Design the end piece that bolts a servo motor to its machine and carries the front bearing, 20,000 a year, in coolant spray and up to about 80 °C. From the mounting face, counting rearward, the machine needs a 130 mm square flange, a 110 h7 pilot 6 mm forward and 9 mm holes on a 145 circle with M8 heads reached from behind; the bearing, 52 across and 15 wide, starts at 5, with an optional lip seal 45 across and 7 wide ahead of it, and a clamp plate behind it is drawn by three M3 screws on an 80 circle, put in from the front on copper washers 6 across that seal their holes. The housing joins at 18 with a 125 mm bore, grooves 5 mm deep along its outer sides and M6 threads at (38.5, -57) from the axis and at quarter turns, its stator core starts at 31 and the coil ends reach forward to 22; the bearing brings 765 N across and 253 N along the axis.

Die casting in A380 suits 20,000 a year and forms the hollow back, ribs and cored holes at once. The turned faces carry about 0.6 mm of stock.

The bearing seat is 51.98 mm, 0.02 tight. The hub's face is cut at 19.8, so the ring stands 0.2 proud and the clamp plate bears on it. Six 3 mm ribs tie the hub to the rim, across a web that is 3.5 mm thick at its thinnest, just outside the pilot.

The seal seat is 45 mm across and 8 deep, with a 20° lead-in. The spigot is 125 mm, with an O-ring groove 1.1 deep, and ends at 29.5: 1.5 short of the core, so a long stack cannot hold the joint open.

The M6 heads lie in counterbores 9 mm deep, below the mounting face. A cored channel part-way round each mounting hole thins the 11.5 mm flange against sink marks.

The part in CadQuery (millimetres):

```python
"""Front shield."""

from math import cos, radians, sin, tan
import cadquery as cq

FRAME, FLANGE_T, FLANGE_R = 130, 11.5, 16
BOLT_CIRCLE, BOLT_D = 145, 9
PILOT_D, PILOT_H = 110, 6
SIDE_W, SIDE_R, HOLLOW_R = 87, 4, 7.5  # a side between the hollowed corners
FRONT_JOINT = 18
TIE_AT = (38.5, -57)  # one of the four shield screws; the others lie a quarter turn on
TIE_SINK_D = 11.5
TIE_SINK = 9
GROOVE_DEPTH = 5
STOCK, DRAFT, ROOM_DRAFT, CORE_DRAFT, CAST_R = 0.6, 1.5, 1.2, 2.5, 1.5
CHAMFER = 0.5
CLEAR = {3: 3.4, 4: 4.5, 6: 6.6}
RIM_D, LEDGE_D, LEDGE_Z, TROUGH_Z, HUB_STEP_D, NOSE_D = 101.5, 87, -4, -2, 66.5, 56.5
SEAL_D, SEAL_Z, SEAL_LEAD, SEAL_LEAD_ANGLE = 45, 2, 1, 20  # seat to DIN 3760 for an optional lip seal 24 x 45 x 7
THROAT_D, FRONT_HUB_D, FRONT_WEB, FRONT_SPIGOT_Z = 43, 60, 2, 29.5  # the spigot's end shuts the stator in, and clears the longest stack
SPIGOT_D, ROOM_D = 125, 120  # the spigot is k7 in the housing's H7 bore; the room inside it takes the coil ends
CHANNEL_R, CHANNEL_W, CHANNEL_DEPTH, CHANNEL_ARC = 9, 3.4, 5.5, 140  # cored round each mounting bolt's seat against sinks, clear of the shield screw's counterbore
RETAINER_CIRCLE, RETAINER_ANGLE, RETAINER_SINK_D = 80, 10, 6.2
RETAINER_SINK_Z = 4
RIB_T, RIBS, POCKET_WALL, POCKET_FLOOR, POCKET_R, POCKET_ANGLE = 3, 6, 2.5, 6, 1.4, 27
ORING_GROOVE_W = 2
ORING_GROOVE_DEPTH = 1.1
FRONT_ORING_Z = 21.5
FRONT_BEARING, FRONT_BEARING_Z = (25, 52, 15, 33.6), 5  # 6205
FRONT_SEAT_FIT = 0.02
NIP = 0.2  # the retainer's ears are drawn down this far, so it presses with 750 N on a ring of full width and 300 N on one 0.12 under
RETAINER_Z = FRONT_BEARING_Z + FRONT_BEARING[2]
CORE_Z = 31
SHEET_T = 0.5
SHEETS = 96
CORE_L = SHEET_T * SHEETS
CORE_MID = CORE_Z + CORE_L / 2
CAP_DRAFT = 1


def polar(r, angle):
    return r * cos(radians(angle)), r * sin(radians(angle))


def turned(point, angle):
    x, y = point[:2]
    c, s = polar(1, angle)
    return (x * c - y * s, x * s + y * c, *point[2:])


def circle_of(d, count, first=0):
    return [polar(d / 2, first + 360 * k / count) for k in range(count)]


def lean(height, angle):
    return height * tan(radians(angle))


TIES = [turned(TIE_AT, 90 * k) for k in range(4)]
BOLTS = circle_of(BOLT_CIRCLE, 4, 45)
RETAINER_SCREWS = circle_of(RETAINER_CIRCLE, 3, RETAINER_ANGLE)


def level(z):
    return cq.Workplane("XY", origin=(0, 0, z))


def outline(points):
    """A polygon; a third number rounds that corner."""
    area = sum(a[0] * b[1] - b[0] * a[1] for a, b in zip(points, [*points[1:], points[0]]))
    corners = [p[:2] for p in (points if area > 0 else points[::-1])]
    sketch = cq.Sketch().polygon([*corners, corners[0]])
    for x, y, r in (p for p in points if len(p) > 2):
        sketch = sketch.vertices(cq.selectors.NearestToPointSelector((x, y, 0))).fillet(r).reset()
    return sketch


def revolved(points):
    """A profile of (radius, z), revolved."""
    return cq.Workplane("XZ").placeSketch(outline(points)).revolve(360, (0, 0, 0), (0, 1, 0))


def drills(places, d, depth):
    """Holes that go in from the mounting face."""
    return level(0).pushPoints(places).circle(d / 2).extrude(depth)


def cone(x, y, z0, z1, d0, d1):
    """A drafted boss or cored hole, d0 across at z0 and d1 at z1."""
    return cq.Workplane(obj=cq.Solid.makeCone(d0 / 2, d1 / 2, abs(z1 - z0), cq.Vector(x, y, z0), cq.Vector(0, 0, z1 - z0)))


def frame_outline():
    """The square with its corners hollowed for the mounting bolts."""
    a, b = FRAME / 2, SIDE_W / 2
    corner = [(a, b, SIDE_R), (b, b, HOLLOW_R), (b, a, SIDE_R)]
    return outline([turned(p, 90 * k) for k in range(4) for p in corner])


def ear_pockets():
    """Triangles that core out a shield's ears from the joint face, between its spigot and the housing's grooves."""
    r, x, (c, s) = SPIGOT_D / 2 + 0.8, FRAME / 2 - GROOVE_DEPTH - 0.1, polar(1, POCKET_ANGLE)
    triangles = [[(x, way * (r - x * c) / s, POCKET_R), (x, way * y, POCKET_R), ((r - y * s) / c, way * y, POCKET_R)]
                 for way, y in ((-1, SIDE_W / 2 - POCKET_WALL), (1, TIE_AT[0] - TIE_SINK_D / 2 - 1.2))]
    return [outline([turned(p, 90 * k) for p in triangle]) for triangle in triangles for k in range(4)]


def rib(angle, r0, r1, root, tip):
    """A drafted radial rib between two heights."""
    slim = RIB_T / 2 - lean(abs(tip - root), DRAFT)
    across = cq.Plane(origin=(*polar(r0, angle), 0), xDir=(*polar(1, angle + 90), 0), normal=(*polar(1, angle), 0))
    profile = outline([(-RIB_T / 2, root), (RIB_T / 2, root), (slim, tip, 0.6), (-slim, tip, 0.6)])
    return cq.Workplane(across).placeSketch(profile).extrude(r1 - r0)


def arc_slot(x, y, z, angle, width):
    """The wire of a round-ended slot along an arc about (x, y), its middle at the angle."""
    inner, outer = CHANNEL_R - width / 2, CHANNEL_R + width / 2
    first, last = angle - CHANNEL_ARC / 2, angle + CHANNEL_ARC / 2

    def at(r, a, ahead=0):
        (dx, dy), (ex, ey) = polar(r, a), polar(ahead, a + 90)
        return x + dx + ex, y + dy + ey

    return (
        level(z)
        .moveTo(*at(outer, first))
        .threePointArc(at(outer, angle), at(outer, last))
        .threePointArc(at(CHANNEL_R, last, width / 2), at(inner, last))
        .threePointArc(at(inner, angle), at(inner, first))
        .threePointArc(at(CHANNEL_R, first, -width / 2), at(outer, first))
        .close()
        .val()
    )


def channel(x, y, angle):
    """A drafted channel round a mounting bolt's seat."""
    floor_w = CHANNEL_W - 2 * lean(CHANNEL_DEPTH, 2 * CORE_DRAFT)
    floor = arc_slot(x, y, FLANGE_T - CHANNEL_DEPTH, angle, floor_w)
    mouth = arc_slot(x, y, FLANGE_T, angle, CHANNEL_W)
    return cq.Workplane(obj=cq.Solid.makeLoft([floor, mouth], True))


def oring_groove(z):
    r = SPIGOT_D / 2
    floor = r - ORING_GROOVE_DEPTH
    return [(r, z - ORING_GROOVE_W / 2), (floor, z - ORING_GROOVE_W / 2), (floor, z + ORING_GROOVE_W / 2), (r, z + ORING_GROOVE_W / 2)]


def front_casting():
    """The front shield as it leaves the die, with stock on every face that fits."""
    nose, top, hub_top = -PILOT_H - STOCK, FRONT_SPIGOT_Z + STOCK, RETAINER_Z - NIP + STOCK
    room, hub, seat = ROOM_D / 2, FRONT_HUB_D / 2, FRONT_BEARING[1] / 2
    flange = cq.Sketch().rect(FRAME, FRAME).vertices().fillet(FLANGE_R).reset()
    part = level(-STOCK).placeSketch(flange).extrude(FLANGE_T + STOCK, taper=CAP_DRAFT)
    part = part.union(level(-STOCK).placeSketch(frame_outline()).extrude(FRONT_JOINT + 2 * STOCK, taper=CAP_DRAFT))
    part = part.union(cone(0, 0, -STOCK, nose, PILOT_D + 1.4, PILOT_D + 0.8))
    part = part.union(cone(0, 0, FRONT_JOINT, top, SPIGOT_D + 1.4, SPIGOT_D + 0.8))
    # Stepped trough round the nose
    part = part.cut(revolved([(RIM_D / 2 + 0.2, nose), (RIM_D / 2 - 0.1, LEDGE_Z, 0.8), (LEDGE_D / 2 + 0.1, LEDGE_Z), (LEDGE_D / 2 - 0.1, TROUGH_Z, 0.8),
                              (HUB_STEP_D / 2 + 0.1, TROUGH_Z, 0.8), (HUB_STEP_D / 2 - 0.1, LEDGE_Z), (NOSE_D / 2 + 0.1, LEDGE_Z, 0.8), (NOSE_D / 2 - 0.2, nose)]))
    # Room for the coil ends
    deep = lean(top - FRONT_WEB, ROOM_DRAFT)
    part = part.cut(revolved([(0, top), (0, hub_top), (hub, hub_top), (hub + lean(hub_top - FRONT_WEB, DRAFT), FRONT_WEB, CAST_R), (RIM_D / 2 + 1, FRONT_WEB, CAST_R), (RIM_D / 2 + 4, FRONT_WEB + 1.5, CAST_R),
                              (room - deep, FRONT_WEB + 1.5, CAST_R), (room, top)]))
    for k in range(RIBS):
        part = part.union(rib(RETAINER_ANGLE + 360 * (k + 0.5) / RIBS, hub - 1, room + 1, FRONT_WEB - 1, FRONT_JOINT - 3))
    for x, y in RETAINER_SCREWS:
        part = part.union(cone(x, y, FRONT_WEB - 1, hub_top, 10, 8.5))
        part = part.cut(cone(x, y, hub_top, RETAINER_SINK_Z, CLEAR[3] - 0.2, CLEAR[3] - 1))
        part = part.cut(cone(x, y, LEDGE_Z, RETAINER_SINK_Z, RETAINER_SINK_D + 0.5, RETAINER_SINK_D))
    # Cored seal seat and bearing seat
    part = part.cut(revolved([(0, nose), (SEAL_D / 2 - 0.3, nose), (SEAL_D / 2 - 0.8, SEAL_Z - STOCK, 0.8), (THROAT_D / 2 - 0.8, SEAL_Z - STOCK), (THROAT_D / 2 - 0.4, FRONT_BEARING_Z + STOCK),
                              (seat - 0.9, FRONT_BEARING_Z + STOCK, 0.8), (seat - 0.3, hub_top), (0, hub_top)]))
    for k, (x, y) in enumerate(BOLTS):
        part = part.cut(cone(x, y, FLANGE_T, -STOCK, BOLT_D + 0.5, BOLT_D))
        part = part.cut(channel(x, y, 90 * k + 45))
    for x, y in TIES:
        part = part.cut(cone(x, y, -STOCK, TIE_SINK - STOCK, TIE_SINK_D - 0.5, TIE_SINK_D - 1.5))
        part = part.cut(cone(x, y, FRONT_JOINT + STOCK, TIE_SINK - STOCK, CLEAR[6] - 0.5, CLEAR[6] - 1.5))
    for pocket in ear_pockets():
        part = part.cut(level(FRONT_JOINT + STOCK).placeSketch(pocket).extrude(POCKET_FLOOR - FRONT_JOINT - STOCK, taper=DRAFT))
    return part


def front_face_path():
    """Turned from the front: mounting face, pilot (110 h7), nose and seal seat."""
    pilot, seal = PILOT_D / 2, SEAL_D / 2
    return [(FRAME * 0.7, 0), (pilot, 0), (pilot, CHAMFER - PILOT_H), (pilot - CHAMFER, -PILOT_H), (seal + lean(SEAL_LEAD, SEAL_LEAD_ANGLE), -PILOT_H), (seal, SEAL_LEAD - PILOT_H), (seal, SEAL_Z), (THROAT_D / 2, SEAL_Z)]


def front_seat_path():
    """Turned from behind: throat, bearing seat and the faces under the retainer."""
    seat, hub_top = (FRONT_BEARING[1] - FRONT_SEAT_FIT) / 2, RETAINER_Z - NIP
    return [(THROAT_D / 2, FRONT_BEARING_Z), (seat, FRONT_BEARING_Z), (seat, hub_top - CHAMFER), (seat + CHAMFER, hub_top), (RETAINER_CIRCLE / 2 + 6, hub_top)]


def front_spigot_path():
    r = SPIGOT_D / 2
    return [(r - 0.5, FRONT_SPIGOT_Z), (r, FRONT_SPIGOT_Z - 1), (r, FRONT_JOINT), (FRAME * 0.7, FRONT_JOINT)]


seat, spigot, far = front_seat_path(), front_spigot_path(), FRAME * 0.7
result = (
    front_casting()
    .cut(revolved([(0, -2 * PILOT_H), (far, -2 * PILOT_H), *front_face_path(), *seat, (seat[-1][0], FRONT_SPIGOT_Z), *spigot, (far, CORE_MID), (0, CORE_MID)]))
    .cut(revolved(oring_groove(FRONT_ORING_Z)))
    .cut(drills(TIES, TIE_SINK_D, TIE_SINK))
    .cut(drills(TIES, CLEAR[6], FRONT_JOINT))
    .cut(drills(RETAINER_SCREWS, CLEAR[3], RETAINER_Z))
)
```
